A robot's base has an opening at the rear, 136 mm wide and 104 mm high, which a 9.5 mm steel plate closes; this part keeps dust and splashes out of that joint to IP54. The plate is 168 mm wide and 124 mm high with 6 mm corners, centred on the opening. Six M5 screws hold it, at 76 mm to each side of the centre and at heights of −42, 0 and 42 mm. The joint is opened now and then for service, and 300 are needed a year.

The joint is static and flat, so a ring of sheet is enough. I take EPDM 1.5 mm thick and let the screws squeeze it to 1.25 mm, or 17%. A laser cuts it, so it needs no tool.

The outline follows the plate, 168 × 124 mm. The window is 136 mm wide, like the opening. It is 112 mm high, 4 mm more than the opening at top and bottom, which leaves strips of 6 mm there. These have no screws along them, and the thick plate must press them.

The sides are 16 mm wide and hold the six 5.5 mm holes. Each hole has 5.25 mm of rubber toward the window and as much toward the edge, so water that creeps in along a screw still meets a seal.

The part in build123d (millimetres):

```python
"""Plate gasket, centred on the opening: x runs up, y across and z through the thickness."""

from build123d import *

GASKET = 1.5
CLEARANCE = {3: 3.4, 4: 4.5, 5: 5.5, 6: 6.6, 8: 9, 10: 11, 12: 13.5, 16: 18}
TUNNEL_WIDE = 136
REAR_SCREWS = [(x, y) for x in (-42, 0, 42) for y in (-76, 76)]
PLATE_SIZE = (124, 168, 6)

with BuildPart() as gasket:
    with BuildSketch():
        RectangleRounded(*PLATE_SIZE)
        RectangleRounded(PLATE_SIZE[0] - 12, TUNNEL_WIDE, 3, mode=Mode.SUBTRACT)
        with Locations(*REAR_SCREWS):
            Circle(CLEARANCE[5] / 2, mode=Mode.SUBTRACT)
    extrude(amount=GASKET)

result = gasket.part
```
